- Fastens the cast housing pieces of a bench instrument to its floor plate; six per machine, 1800 a year.
- Floor: 3 mm thick, with 4.5 mm holes.
- Housing: brass inserts with M4 threads, 8 mm long, starting at the floor's upper face.
- Access is from below only, with a hand tool.
- The housing's lower edge is 3 mm below the floor's underside and, as the instrument stands on feet, 40 mm above the bench. No screw head may stand out past this edge, as hands reach under it when the instrument is carried.
- Load: 200 N pull, if someone lifts a corner of the 39 kg instrument by its housing.
- Wiped with ethanol now and then.

This is a standard part, so I buy it: a cold-headed stainless button-head screw, ISO 7380, M4 x 10.

The length follows from the stack. The floor takes 3 mm and 7 mm remain in the thread, which nearly fills the 8 mm insert without reaching its end.

The head decides the type. A button head is 2.2 mm high and stays 0.8 mm inside the housing's edge. A socket cap head of 4 mm would stand out by 1 mm. A countersunk head would be flush, but it would need a countersink in every floor hole and would allow no sideways adjustment. The 7.6 mm head covers the 4.5 mm hole with a good margin, and its 2.5 mm hexagon socket suits a hand key.

A 200 N pull gives 200 / 8.78 = 23 MPa in the thread.

The model, in OpenSCAD:

```openscad
// Shell screw, drawn head up; in the instrument its head points down.
// z = 0 is the head's seat, which lies against the floor's underside.

$fn = 96;

eps = 0.01;

d = 4;
length = 10;
top = 0.55 * d;
head_d = 1.9 * d;
flats = 2.5;
socket_depth = 0.4 * d;

module rod(d, z0, z1) {
    translate([0, 0, z0])
        cylinder(d = d, h = z1 - z0);
}

module hexagon(flats, z0, z1) {
    translate([0, 0, z0])
        cylinder(r = flats / 2 / cos(30), h = z1 - z0, $fn = 6);
}

module button_head() {
    intersection() {
        translate([0, 0, -0.4 * d])
            sphere(r = 1.07 * d);
        rod(head_d, 0, top);
    }
}

difference() {
    union() {
        button_head();
        rod(d, -length, eps);
    }
    hexagon(flats, top - socket_depth, top + eps);
}
```
